- Fixed abutment for a screw that pushes an alternator backward to tighten its belt. One acts on each of the alternator's two feet.
- Datum: the flat steel seat on which the alternator slides, and this part's own mid-plane, square to the sliding direction.
- Screw: M6, pitch 1 mm, 50 mm long, parallel to the seat and 11 mm above it. A lock nut tightens against the side away from the alternator.
- The foot is 16 mm high. Its front face moves from 8 to 38 mm behind the mid-plane.
- Load: 300 N along the screw while tightening.
- Engine vibration, dust, some water.
- 1,200 a year.

This is a small post with a thread in it. Laser-cut S235 plate does it with one tapped hole and a weld on the seat, so no separate nut has to be held behind it.

The thickness is 6 mm. That gives the M6 screw six turns of thread, and leaves 5 mm to the alternator's foot when it is fully forward for fitting the belt.

The lug is 20 mm wide and 21 mm high, with the hole 11 mm above its foot. The screw tries to tip it over the weld: 300 × 11 = 3,300 N mm on 20 × 6² / 6 = 120 mm³, or 28 MPa.

Above and beside the thread there are 7 mm of metal, and the flat faces give the lock nut a full seat. The two top corners are rounded at 5 mm, since hands work close to them when the belt is adjusted.

The model, in CadQuery:

```python
"""Jack lug. The origin is on the screw's axis, in the mid-plane; y points up from the seat, which is at y = -11, and the screw runs along z."""

import cadquery as cq

PLATE_T = 6
JACK_LUG_W = 20
JACK_H = 11
JACK_THREAD = 6


def jack_lug_blank():
    half = JACK_LUG_W / 2
    return (
        cq.Workplane("XY")
        .box(JACK_LUG_W, JACK_H + half, PLATE_T)
        .translate((0, (half - JACK_H) / 2, 0))
        .edges("|Z and >Y")
        .fillet(5)
    )


result = (
    jack_lug_blank()
    .faces(">Z")
    .workplane(origin=(0, 0, 0))
    .hole(JACK_THREAD)
)
```
